- Ten of these hold a robot's column table above its deck: 1,000 a year.
- The gap from the deck's top to the table's underside is 69 mm. The deck has a recess 2 mm deep for each foot, cut to suit the pillar's diameter.
- On the pillar's axis there is a 6.6 mm hole in the table above and an M6 thread below. The joint may be clamped with up to 12 kN.
- The column's overturning moment adds about 1 kN, up or down, at the hardest-loaded pillar.
- All ten must keep the table flat and must not rock on their feet.
- Dry, enclosed space.

A pillar here is a spacer in a clamped joint, so what matters is equal length and square ends. I turn it from 6061 bar, 71 mm long: the 69 mm gap plus the 2 mm recess.

The 30 mm diameter gives a broad foot for that height. With the 7 mm bore and the 0.5 mm edge breaks, each end keeps about 620 mm² of contact, so 12 kN of clamping presses with 19 MPa. That is low enough for the aluminium not to settle and lose the clamp. The 1 kN that comes and goes with the arms is small beside the clamping force, so the ends stay closed.

The bore leaves 0.5 mm all round an M6 screw. The recess locates the foot, so the bore needn't. Both ends are the same, and a pillar can't be fitted upside down.

CAD program (CadQuery, mm):

```python
"""Pillar."""

import cadquery as cq

DECK_TOP = 188
TABLE_Z = 257

PILLAR_D = 30
PILLAR_BORE = 7
PILLAR_SEAT = 2

length = TABLE_Z - DECK_TOP + PILLAR_SEAT

result = (
    cq.Workplane("XY")
    .circle(PILLAR_D / 2)
    .extrude(length)
    .edges("%CIRCLE")
    .chamfer(0.5)
    .faces(">Z")
    .workplane(origin=(0, 0, length))
    .hole(PILLAR_BORE)
)
```
